Design the shaft that joins motor, reducer and brake in a robot joint. Measure from the front bearing's outer face, z = 0, positive toward the brake.

- Bearings 6804 (20 × 32 × 7 mm): z = 0 to 7 and 26.5 to 33.5.
- Magnet rotor, bonded on: bore 40 mm, z = 8 to 22.
- Wave generator, pressed on: bore 19 mm, z = −24 to 0. A V-ring for 19 mm sits beyond it, to −27.3.
- Brake hub, pressed on: bore 19 mm, from z = 33.5 to its inner shoulder at 42.1.
- A cable tube of Ø16 passes right through and turns separately.
- The output flange faces the shaft at z = −28.5.

It runs at 3,200 rpm with 0.75 N m, and 1.5 N m at peak. The air is damp, and grease is near. We need 3,000 a year.

The tube sets the bore: Ø17 leaves 0.5 mm all round. With 19 mm seats at both ends, that leaves walls of only 1 mm. Torque is no trouble, as 1.5 N m gives about 3 MPa. The press fits are: 0.03 mm on 19 mm could stress the thin wall by up to 0.03 / 19 × 200 GPa = 316 MPa, too near the yield of annealed steel. So I take stainless 420, turned, hardened and then ground on its seats. It also stands damp air.

The shaft steps down from the middle to both ends. Bearings for 20 mm pass freely over the 19 mm ends, and are pressed only over their own seats. Shoulders of Ø22.4 locate the bearings' inner rings.

The rotor sits on a solid hub of Ø39.95, which leaves 0.025 mm for adhesive, and a Ø42 collar behind it sets its position. The shaft is 68.8 mm long and stays 0.8 mm clear of the output flange.

The model, in CadQuery:

```python
"""Large motor shaft. The brief's z = 0, the front bearing's outer face, lies at z = -27.5 here; z also points toward the brake."""

import cadquery as cq

BOND = 0.025
PRESS = 0.015
JOURNAL_FIT = 0.004
EDGE = 0.3  # lead-in on turned edges
GAP = 0.5  # turning gap under the band
READ_GAP = 1.4
LOW_POST = 12

mouth = 53.5
gear_h, spline_h = 19, 8.5
stack, winding = 10, 5
rotor_r, shaft_r, tube_r = 20, 10, 7.5
bearing_w, tail_w = 7, 4

flange_top = -mouth - GAP
gear_out = flange_top - 2
gear_step = gear_out + spline_h
gear_back = gear_step + gear_h
front_bearing = gear_back + 1
rotor_low = front_bearing + bearing_w + 1
stack_low = rotor_low + 2
rear_bearing = stack_low + stack + winding + 1.5
deck = rear_bearing + bearing_w + 2
encoder_board = deck + LOW_POST
hub_top = encoder_board - READ_GAP
tail = hub_top - tail_w
nose_r = shaft_r - 0.5

bore, nose, journal, shoulder, seat = tube_r + 1, nose_r + PRESS, shaft_r + JOURNAL_FIT, shaft_r + 1.2, rotor_r - BOND
low, top, rotor_top = gear_out + 0.8, tail - 1, rotor_low + stack + 4


def cylinder(r, z0, z1):
    """A cylinder about z, from z0 up to z1."""
    return cq.Workplane("XY", origin=(0, 0, z0)).circle(r).extrude(z1 - z0)


shoulders = cylinder(shoulder, rotor_low - 1, rear_bearing).faces("|Z").edges().chamfer(EDGE)
rotor_seat = cylinder(seat, rotor_low, rotor_top).faces("<Z").edges().chamfer(EDGE)
rotor_stop = cylinder(rotor_r + 1, rotor_top, rotor_top + 1.5).faces("|Z").edges().chamfer(EDGE)

shaft = (
    cylinder(nose, low, top)
    .union(cylinder(journal, front_bearing, deck - 2.3))
    .union(shoulders)
    .union(rotor_seat)
    .union(rotor_stop)
    .cut(cylinder(bore, low, top))
    .faces("<Z or >Z")
    .edges()
    .chamfer(EDGE)
)

result = shaft
```
